When the mower backs into something, this part takes the knock and passes it to the floating shell. It closes the tail between the two drive wheels.

From the drive axle (x to the tail), the centreline (y) and the lawn (z):
- The top cover's six screw bosses face down at z 231: (148, ±50), (146, ±136), (86, ±159), for 3.9 mm screws. The cover's hem passes over the bumper at about z 240.
- From y ±172 outward the side panels lie over the bumper's upper corners. Their lower edge rises from z 205 at x 38 to z 227 at x 165, and is nearly level behind that.
- The wheels are 250 mm across, axle at z 125, inner faces at y ±196.
- The chassis's rim ends at x 141, at z 170. The shell should stop against it after 10 mm.
- A carrying handle on the chassis lies at x 160 to 178, top at z 104, 55 to each side. A hand must reach it from below, wherever the shell has moved.

The whole mower may be 800 mm long, of which 521 lie ahead of the axle. Design for a 50 N push, in sun and wet. 15,000 a year.

A bumper should bend and come back, so I use PP, moulded with 3.5 mm walls and drawn toward the tail. It must be a UV-stabilised grade, as plain PP turns brittle in the sun.

In that direction the screw tabs come out as plain shelves. They are 2.5 mm thick at the screws, each on two gussets. Their round holes run across the draw, so six pins on a slide from above must form them. The four rear ones are close to the wall and need gussets only 18 mm deep. The front pair reaches much farther forward, so its gussets go down 70 mm. Over that length the draft thickens these tabs to 4.3 mm at the wall and their gussets to 3.2 mm. The four rear tabs come to 3.1 mm. That is too thick for a 3.5 mm wall, so expect sink marks on the outside behind all six.

Two upright ribs at y ±70 end 10 mm behind the chassis's rim. They stop the shell there, with 25 N on each in a 50 N push. At the wall they too are 3.1 mm thick and will leave sink marks.

The sides are cut back to a radius of 137 mm round the axle, 12 mm clear of the wheels and so more than the float.

The lower lip is open to x 190 and 71 mm to each side, which leaves the handle free even with the shell fully shifted. Folds across the back stiffen the wide wall. The two shallow grooves near each corner are only for looks: they are 1.2 mm deep and leave 2.3 mm of wall.

CAD program (CadQuery, mm):

```python
"""Rear bumper."""

from math import radians, tan
import cadquery as cq

WALL = 3.5
DRAFT, PIN_DRAFT = 1.0, 0.6
BLEND = 6
TAIL = (
    # two lobes across the back
    (8, (176, -110, 243), (194, -110, 213, 4), (194, -110, 203, 4), (187, -110, 171, 4), (200, -110, 152, 4),
     (200, -110, 136), (199, -110, 99), (191, -110, 82), (130, -110, 68)),
    (5, (176, -136, 243), (193, -136, 213, 4), (193, -136, 203, 4), (186, -136, 171, 4), (199, -136, 152, 4),
     (197, -136, 134), (195, -136, 103), (183, -134, 80), (130, -134, 68)),
    # the diagonal step beside the lower lobe
    (3, (175, -153, 243), (191, -153, 213, 4), (191, -153, 203, 4), (185, -153, 171, 4), (197, -153, 152, 4),
     (191, -155, 129, 4), (187, -155, 101, 4), (173, -153, 78, 4), (130, -153, 68)),
    (3, (173, -164, 243), (188, -164, 214, 4), (188, -164, 203, 4), (182, -164, 172, 4), (192, -164, 156, 4),
     (182, -162, 133, 4), (179, -162, 105, 4), (163, -161, 78, 4), (130, -165, 69)),
    # corner and wheel house
    (3, (160, -190, 243), (169, -193, 226, 4), (171, -193, 212, 4), (171, -193, 188, 4), (172, -193, 177, 4),
     (171, -193, 160, 4), (163, -195, 131, 4), (149, -190, 91, 4), (133, -190, 73)),
    (3, (152, -202, 243), (158, -203, 227, 4), (159, -204, 212, 4), (159, -204, 190, 4), (159, -204, 177, 4),
     (159, -204, 160, 4), (156, -204, 134, 4), (142, -202, 98, 4, 5), (128, -203, 80, 4, 5)),
    (3, (60, -208, 243), (60, -209, 227), (60, -209, 212), (60, -209, 190), (60, -209, 177),
     (60, -209, 160), (60, -209, 134), (60, -208, 100), (60, -208, 74)),
)
SKIRT = 55
COVER_SEAM = ((-166, 176), (-1, 185), (20, 227), (146, 251), (173, 233), (182, 243))
ARCH = ((-144, SKIRT), (-126, 61), (18, 172), (38, 205), (165, 227))
TAIL_FOOT = ((134, 90), (152, 71))
HOUSE_EDGE = ((140, 102), (154, 136), (155, 240))
TAIL_GROOVES, GROOVE_DEPTH = ((-166, -158, 86, 127), (-146, -138, 85, 109)), 1.2  # y and z as seen from behind
TAIL_SEAM, TAIL_TOP, WHEEL_HOUSE = 172, 237, 137
BIG = (3.9, 3.12, 4.4, 7.8)
TAIL_SCREWS = ((148, -50, 231), (146, -136, 231), (86, -159, 231))
TAIL_TAB, TAIL_GUSSETS = 2.5, (18, 18, 70)  # thickness of the tab under each, and how deep its gussets reach
AXLE_Z = 125
CHASSIS = ((-418, -52), (-392, -84), (-338, -84), (-296, -132), (-80, -132), (-56, -156), (110, -156), (134, -132))
RIM_Z = 170
LIP_OUT = 7
HANDLE, HANDLE_Y = (160, 178, 104), 55  # the carrying handle under the tail: front, back and top of its bar; its two arms
FLOAT = 10
TAIL_STOP_Y = 70
STOP_REACH = LIP_OUT + FLOAT + 0.2
SEW_SCALE = 1000  # skins are sewn this much smaller, which closes gaps of up to 0.001 between their faces


def mirrored(half):
    """The whole outline of a plan whose left half is given from front to back."""
    return [*half, *((x, -y) for x, y in reversed(half) if y)]


def pairs(*spots):
    """Each spot on the left and its twin on the right."""
    return [(x, side * y, *rest) for x, y, *rest in spots for side in ((1, -1) if y else (1,))]


def skin(creases, inset=0.0):
    """The control points of a skin: each knee, and eight round it where its blends run out; inset takes that much off."""
    left = [[(cq.Vector(x, y, z), (*more, BLEND)[0], (*more[1:], width)[0]) for x, y, z, *more in knees]
            for width, *knees in creases]
    lines = left[::-1] + [[(cq.Vector(p.x, -p.y, p.z), *blends) for p, *blends in line] for line in left]

    def control(i, di, k, dk):
        knee, length, width = lines[i][k]
        u = min(width / (lines[i + di][k][0] - knee).Length, 0.45) if di else 0.0
        v = min(length / (lines[i][k + dk][0] - knee).Length, 0.45) if dk else 0.0
        normals, mitre = [], cq.Vector(0, 0, 0)
        for si in [di] if di else [s for s in (-1, 1) if 0 <= i + s < len(lines)]:
            for sk in [dk] if dk else [s for s in (-1, 1) if 0 <= k + s < len(lines[i])]:
                aside, along = lines[i + si][k][0] - knee, lines[i][k + sk][0] - knee
                twist = lines[i + si][k + sk][0] - knee - aside - along
                normals.append((along + twist * u).cross(aside + twist * v).normalized() * (si * sk))
        for _ in range(20 if inset else 0):
            step = sum((n * (1 - n.dot(mitre)) for n in normals), cq.Vector(0, 0, 0))
            mitre = mitre + step * (1 / len(normals))
        return knee + aside * u + along * v + twist * (u * v) - mitre * inset

    def stations(count):
        return [(n, d) for n in range(count) for d in ((-1, 0, 1) if 0 < n < count - 1 else (0,))]

    return [[control(*i, *k) for k in stations(len(lines[0]))] for i in stations(len(lines))]


def spans(points):
    """The straight runs and the blends along a row, by turns."""
    return [points[n:n + count] for k in range(0, len(points), 3) for n, count in ((k, 2), (k + 1, 3))
            if n + count <= len(points)]


def blend(points, t):
    """The point at t on the parabola of three control points."""
    a, b, c = points
    return a * (1 - t) ** 2 + b * (2 * t * (1 - t)) + c * t ** 2


def patch(rows):
    """The face of two or three rows of two or three control points."""
    if len(rows) == 3:
        rows = list(zip(*rows))
    if len(rows) == 2:
        return cq.Face.makeRuledSurface(*(cq.Edge.makeBezier(list(row)) for row in rows))
    steps = [n / 10 for n in range(11)]
    points = [[blend([blend(row, u) for row in rows], v) for u in steps] for v in steps]
    return cq.Face.makeSplineApprox(points, tol=1e-4, minDeg=3, maxDeg=8)


def faces(grid):
    return [patch(rows) for strip in spans(grid) for rows in zip(*map(spans, strip))]


def hems(grid):
    """The four borders of a skin, one after the other round it."""
    return grid[0], [line[-1] for line in grid], grid[-1][::-1], [line[0] for line in grid][::-1]


def sides(outer, inner):
    return [face for pair in zip(hems(outer), hems(inner)) for face in faces(pair)]


def sewn(patches):
    """The solid inside a closed set of faces."""
    shell = cq.Shell.makeShell([face.scale(1 / SEW_SCALE) for face in patches]).scale(SEW_SCALE)
    return cq.Workplane(obj=cq.Solid.makeSolid(shell))


def layer(creases, outer=0.0, inner=WALL):
    """A skin thickened from one inset to another."""
    outside, inside = skin(creases, outer), skin(creases, inner)
    return sewn([*faces(outside), *faces(inside), *sides(outside, inside)])


def lump(creases, inset=0.0):
    """All that lies between a skin and the plane x = 0."""
    grid = skin(creases, inset)
    flat = [[cq.Vector(0, p.y, p.z) for p in line] for line in grid]
    border = cq.Wire.assembleEdges([cq.Edge.makeBezier(list(span)) for hem in hems(flat) for span in spans(hem)])
    return sewn([*faces(grid), cq.Face.makeFromWires(border), *sides(grid, flat)])


def across(outline, y0=-300, y1=300):
    """A side outline (x, z), drawn through from y0 to y1."""
    return cq.Workplane("XZ", origin=(0, y0, 0)).polyline(outline).close().extrude(y0 - y1)


def drafted(sizes, x0, x1, true, draft=PIN_DRAFT, at=(0, 0, 0)):
    """A bar along x that widens by its draft; its section (y0, y1, z0, z1) is true to size at one x."""
    y0, y1, z0, z1 = sizes
    grow0, grow1 = (2 * (x - true) * tan(radians(draft)) for x in (x0, x1))
    return (
        cq.Workplane("YZ", origin=(at[0] + x0, at[1] + (y0 + y1) / 2, at[2] + (z0 + z1) / 2))
        .rect(y1 - y0 + grow0, z1 - z0 + grow0)
        .workplane(offset=x1 - x0)
        .rect(y1 - y0 + grow1, z1 - z0 + grow1)
        .loft(ruled=True)
    )


def bumper_bracket(x, y, top, deep):
    """A tab on two gussets, from its screw back to the bumper's wall."""
    back, length = HANDLE[1] - 3, 200 - x
    side = across([(x - 7, top - 1), (x - 7, top - WALL - 2), (back, top - deep), (x + length, top - deep), (x + length, top - 1)])
    bracket = drafted((-9, 9, -TAIL_TAB, 0), -7, length, 4, at=(x, y, top))
    for dy in (-6.5, 6.5):
        web = drafted((-0.6, 0.6, -deep - 1, 0), -7, length, -7, at=(x, y + dy, top))
        bracket = bracket.union(web.intersect(side))
    return bracket


def rear_bumper_body():
    """The rear bumper without its screw holes; the walls of the wheel houses stand a little proud."""
    stops = [drafted((-1.2, 1.2, -9, 9), 0, 50, 0, at=(x, y, RIM_Z))
             for x, y in pairs((CHASSIS[-1][0] + STOP_REACH, TAIL_STOP_Y))]
    brackets = [bumper_bracket(*spot, deep) for screw, deep in zip(TAIL_SCREWS, TAIL_GUSSETS) for spot in pairs(screw)]
    over_arch = across([(0, 198), *ARCH[3:], (260, 229), (260, 300), (0, 300)], -300, 2 - TAIL_SEAM)
    reach = HANDLE_Y + FLOAT + 6  # a hand reaches the chassis's handle through the lower lip

    house = across([(70, HOUSE_EDGE[0][1]), *HOUSE_EDGE, (70, HOUSE_EDGE[-1][1])])
    body = layer(TAIL).union(layer(TAIL, -0.8, 1).intersect(house))

    groove_floor = lump(TAIL, GROOVE_DEPTH)
    for sizes in TAIL_GROOVES:
        groove = drafted(sizes, 150, 205, 150, DRAFT)
        for tool in (groove, groove.mirror("XZ")):
            body = body.cut(tool.cut(groove_floor))

    body = (
        body
        .cut(cq.Workplane("XZ", origin=(0, 0, AXLE_Z)).circle(WHEEL_HOUSE).extrude(300, both=True))
        .cut(over_arch)
        .cut(over_arch.mirror("XZ"))
        .cut(across([(100, 50), (100, TAIL_FOOT[0][1]), *TAIL_FOOT, (TAIL_FOOT[1][0], 50)]))
        .cut(across([(100, COVER_SEAM[-2][1] - 1.5), *COVER_SEAM[-2:], (100, 260)]))
        .cut(cq.Workplane("XY", origin=(0, 0, TAIL_TOP)).rect(600, 600).extrude(50))
    )

    inside = lump(TAIL, WALL / 2)
    for inner in stops + brackets:
        body = body.union(inner.intersect(inside))

    opening = mirrored([(140, -150), (154, -140), (155, -reach - 4), (HANDLE[1] + FLOAT + 2, -reach)])
    return body.cut(cq.Workplane("XY", origin=(0, 0, 60)).polyline(opening).close().extrude(35))


part = rear_bumper_body()
for x, y, z in pairs(*TAIL_SCREWS):
    part = part.cut(cq.Workplane("XY", origin=(x, y, z - 4)).circle(BIG[2] / 2).extrude(8))

result = part
```
